This part closes a gear motor's round can and bolts the motor to its bracket. Measure from the motor's axis and the cover's outer face.

The can's mouth is 49 mm across. Its rim, which touches the bracket, stands 0.8 mm further out than the cover's face. The rim has slots 14 mm wide on ±x, and slots 15.6 mm wide on ±y for location. Four fingers on the rim, 2.2 mm wide and at 45° to x and y, are bent 0.7 mm over the cover's outer face and hold it in. Outside, the can is 25.1 mm in radius. Four holes for M4 screws lie at (±29, ±3.2); each ear takes one screw, in either hole, with an 8 mm head on the motor's side.

Steady the tips of four steel pins: 2.0 mm at the centre, and 2.03 mm at (-1.14, 10.44), (-10.70, 5.43) and (-11.60, -8.20). A shaft bush with a 9.2 mm spigot is fixed at (0, -14.5) and brings up to 28 N sideways. A blocked shaft adds 220 N mm. The bracket earths the motor through this part. Indoors; 500,000 a year.

The earth path and the bolted ears call for metal, and the flat outline for a press tool. I blank it from 0.8 mm DC01 and plate it with zinc.

The disc is 48.6 mm across, 0.2 mm clear of the mouth all round. Each ear steps down 0.8 mm so that its underside lies level with the rim. The step starts at x = 21.8 and is done within 1.4 mm, inside the can, so the screw heads meet flat metal.

The ears are 13.6 mm wide and span 65 mm. That leaves at least 1.25 mm of metal round the 4.5 mm screw holes, over one and a half thicknesses, enough to pierce cleanly. Two tabs, 15.2 mm wide, sit in the ±y slots. The pin holes are 2.1 mm: close enough to steady the tips, loose enough for all four to enter together.

The model, in build123d:

```python
"""Cover."""

from math import acos, atan2, cos, degrees, dist, radians, sin, tan
from build123d import *

SHEET = 0.8
CAN_R = 25
TAPER = 0.1
STEP = 0.2  # the can's wall is so much thinner at the mouth
JOGGLE = 0.8  # brings the ears level with the rim
EAR_SPAN, EAR_W, EAR_CORNER = 65, 13.6, 3
EAR_HOLE, EAR_PITCH = 4.5, (58, 6.4)  # ISO 273 clearance holes for M4; ISO 7045 heads clear the can
JOGGLE_X, JOGGLE_RUN = 21.8, 1.4  # inside the rim, so that the ears are flat up to the can
TAB_W = 15.2
TAB_CORNER = 0.4
COVER_PLAY, HOLE_PLAY = 0.4, 0.1  # in the rim; round pins
SHAFT_AT = (0, -14.5)
SPIGOT_D = 9.2
PIN_D = 2
MESHES = (  # module, pinion teeth, wheel teeth, the wheel's faces above the cover
    (0.6, 10, 25, (0.5, 1.7)),
    (0.6, 12, 24, (2.3, 4.1)),
    (0.7, 13, 26, (4.7, 7.1)),
    (0.8, 11, 22, (0.5, 4.1)),
)
PIN_2_R, PIN_3_R = 12, 14.2  # two gear pins' distances from the motor's axis
RIM_T = SHEET - STEP
MOUTH_R = CAN_R + TAPER - RIM_T
COVER_R = MOUTH_R - COVER_PLAY / 2


def polar(r, angle):
    return r * cos(radians(angle)), r * sin(radians(angle))


def bearing(a, b):
    return degrees(atan2(b[1] - a[1], b[0] - a[0]))


def meet(a, from_a, b, from_b):
    """The point at these distances from a and b, left of the line from a to b."""
    span = dist(a, b)
    x, y = polar(from_a, bearing(a, b) + degrees(acos((from_a**2 + span**2 - from_b**2) / (2 * from_a * span))))
    return a[0] + x, a[1] + y


CENTRE = (0, 0)
SPANS = [module * (driving + driven) / 2 for module, driving, driven, _ in MESHES]
PIN_3 = meet(SHAFT_AT, SPANS[3], CENTRE, PIN_3_R)
PIN_2 = meet(PIN_3, SPANS[2], CENTRE, PIN_2_R)
PINS = [meet(PIN_2, SPANS[1], CENTRE, SPANS[0]), PIN_2, PIN_3]
AXES = [CENTRE, *PINS, SHAFT_AT]
COVER_HOLES = [(PIN_D + HOLE_PLAY, at) for at in AXES[:-1]] + [(SPIGOT_D, SHAFT_AT)]
EAR_HOLES = [(EAR_HOLE, (x * EAR_PITCH[0] / 2, y * EAR_PITCH[1] / 2)) for x in (-1, 1) for y in (-1, 1)]


def joggled(x):
    """The cover's outer and inner face along the ears, from -x to x."""
    face = [(JOGGLE_X, 0), (JOGGLE_X + JOGGLE_RUN, -JOGGLE)]
    mitre = SHEET * tan(atan2(JOGGLE, JOGGLE_RUN) / 2)
    halves = [*face, (x, -JOGGLE)], [*[(u + mitre, z + SHEET) for u, z in face], (x, SHEET - JOGGLE)]
    return [[(-u, z) for u, z in half[::-1]] + half for half in halves]


def slab(*points):
    """A prism along y from (x, height) points."""
    with BuildPart() as prism:
        with BuildSketch(Plane.XZ):
            with BuildLine():
                Polyline(*points, close=True)
            make_face()
        extrude(amount=EAR_SPAN / 2, both=True)
    return prism.part


def cover_outline():
    with BuildSketch() as outline:
        Circle(CAN_R)
        Rectangle(TAB_W, EAR_SPAN, mode=Mode.INTERSECT)
        fillet(outline.vertices(), TAB_CORNER)
        Circle(COVER_R)
        RectangleRounded(EAR_SPAN, EAR_W, EAR_CORNER)
    return outline.sketch


face, back = joggled(EAR_SPAN)
with BuildPart() as cover:
    add(slab(*face, *back[::-1]))
    with BuildSketch():
        add(cover_outline())
        for d, at in COVER_HOLES + EAR_HOLES:
            with Locations(at):
                Circle(d / 2, mode=Mode.SUBTRACT)
    extrude(amount=2 * SHEET, both=True, mode=Mode.INTERSECT)

result = cover.part
```
